This part joins a leg's tube to its belt drive and holds the screw's two bearings, Ø72 and 38 mm high together. Measured down from the tube's end, the belts run from 28 to 61 mm on a pulley bored Ø83 down to 73 mm, with a Ø45 hub rising inside the bore to 65 mm; the motor flange lies from 15 to 27 mm, with a Ø125.4 recess to 20 mm and a Ø101.1 bore below; a Ø101 chamber bore starts at 25 mm and is to be centred, with six M6 tie bolts on Ø113, 45° apart but for a 135° gap on the motor's side; an M75 × 1.5 clamp ring ends at 14 mm, where a Ø76 buffer with a Ø91 disc stands, and the tube (Ø125) has a Ø110.5 seat 36 mm deep with three Ø11 radial holes 24 mm up, 120° apart, one of them in the middle of the motor's side. A stop presses 56 kN down on the ring or pulls the tube with 53 kN, and 180 are needed a year.

The bearings should sit in the belts' plane, so that belt pull does not bend the screw. That calls for a slim nose reaching into the pulley.

The nose is Ø81, 1 mm clear of the pulley all round, and holds the bearings from 27 to 65 mm below the tube. A stop stretches its 4.5 mm wall: 56 kN / 1,081 mm² = 52 MPa, which S355 carries easily. The 7 mm shoulder under the bearings sees 35 MPa in shear.

The part is turned, with tube pilot, bearing seat and ring thread in one chucking, so the screw runs true to the tube. The upper end is 0.07 mm larger than the tube's seat and is pressed in. Three M10 screws back it up: 53 kN / 3 / 58 mm² = 305 MPa in shear, without counting the press fit.

The Ø125 collar clamps the flange and takes the tie bolts in threads 14 mm deep. A Ø100.9 pilot passes the flange and centres the chamber. The buffer's well is Ø93.

CAD program (CadQuery, mm):

```python
"""Tube spigot. z runs up the leg and y toward the motor; the tube's end, from which the brief measures down, is at z = 243."""

import math
import cadquery as cq

PITCH = {5: 0.8, 6: 1, 8: 1.25, 10: 1.5, 16: 2}  # ISO 261 coarse


def sin(angle):
    return math.sin(math.radians(angle))


def cos(angle):
    return math.cos(math.radians(angle))


def tan(angle):
    return math.tan(math.radians(angle))


def bolt_circle(d, angles, y=0):
    return [(d / 2 * cos(a), y + d / 2 * sin(a)) for a in angles]


FLANGE_Z = 216
TUBE_D = 125
TUBE_BORE = 110
TUBE_Z = 243
FOOT_BOLTS = bolt_circle(113, [67.5 + 45 * k for k in range(8)])
TIE_BOLTS = FOOT_BOLTS[2:]
THRUST_D = 72
THRUST_Z = 178
PULLEY_ROOM_D = 101
COLLAR_Z, WELL_Z, SPIGOT_TOP, WELL_D = 223, 229, 278, 93
NOSE_D, NOSE_Z, SHOULDER_D = 81, THRUST_Z - 7, 62
RING_THREAD = 75
RING_Z = 219
RING_RELIEF = 3
TUBE_SEAT_D = TUBE_BORE + 0.5
SPIGOT_PILOT_D, SPIGOT_D = PULLEY_ROOM_D - 0.1, TUBE_SEAT_D + 0.07
SPIGOT_OUTSIDE = [(NOSE_D, NOSE_Z, 0.8), (NOSE_D, FLANGE_Z, 0.8), (SPIGOT_PILOT_D, FLANGE_Z, 0.5), (SPIGOT_PILOT_D, COLLAR_Z), (TUBE_D, COLLAR_Z),
                  (TUBE_D, TUBE_Z), (SPIGOT_D, TUBE_Z), (SPIGOT_D, SPIGOT_TOP, 1)]
SPIGOT_INSIDE = [(SHOULDER_D, NOSE_Z, 0.5), (SHOULDER_D, THRUST_Z), (THRUST_D, THRUST_Z), (THRUST_D, RING_Z, 0.75), (RING_THREAD, RING_Z),
                 (RING_THREAD, WELL_Z), (WELL_D, WELL_Z, 3), (WELL_D, SPIGOT_TOP, 1)]
SPIGOT_RELIEF, RING_THREAD_RELIEF = (TUBE_BORE - 1, TUBE_Z, TUBE_Z + 3), (RING_THREAD + 0.2, RING_Z, RING_Z + RING_RELIEF)
SPIGOT_SCREW_Z, SPIGOT_SCREW_ANGLES, TIE_TAP_L = 267, (90, 210, 330), 14


def contour(corners, inside=False):
    """(radius, z) along a turned outline, with its chamfers."""
    points = [cq.Vector(c[0] / 2, c[1], 0) for c in corners]
    face = cq.Vector(1 if inside else -1, 0, 0)
    line = []
    for corner, before, here, after in zip(corners, [points[0] + face] + points, points, points[1:] + [points[-1] + face]):
        line += [here + (other - here).normalized() * corner[2] for other in (before, after)] if len(corner) > 2 else [here]
    return [(p.x, p.y) for p in line]


def turned(points):
    return cq.Workplane("XZ").polyline(points).close().revolve(360, (0, 0, 0), (0, 1, 0))


def ring(d, other_d, z0, z1):
    return turned([(d / 2, z0), (other_d / 2, z0), (other_d / 2, z1), (d / 2, z1)])


def blind_tap(d, depth):
    """A tapped hole going up from the origin, with its drill point."""
    drill_r, drill_depth = (d - PITCH[d]) / 2, depth + 3 * PITCH[d]
    return turned([(0, 0), (d / 2, 0), (d / 2, depth), (drill_r, depth), (drill_r, drill_depth), (0, drill_depth + drill_r / tan(59))])


spigot = (
    turned(contour(SPIGOT_OUTSIDE) + contour(SPIGOT_INSIDE, True)[::-1])
    .cut(ring(TUBE_D, *SPIGOT_RELIEF))
    .cut(ring(SHOULDER_D, *RING_THREAD_RELIEF))
)

tie_tap = blind_tap(6, TIE_TAP_L)
for x, y in TIE_BOLTS:
    spigot = spigot.cut(tie_tap.translate((x, y, COLLAR_Z)))

screw_hole = cq.Workplane("YZ", origin=(0, 0, SPIGOT_SCREW_Z)).circle(10 / 2).extrude(TUBE_D / 2)
for angle in SPIGOT_SCREW_ANGLES:
    spigot = spigot.cut(screw_hole.rotate((0, 0, 0), (0, 0, 1), angle))

result = spigot
```
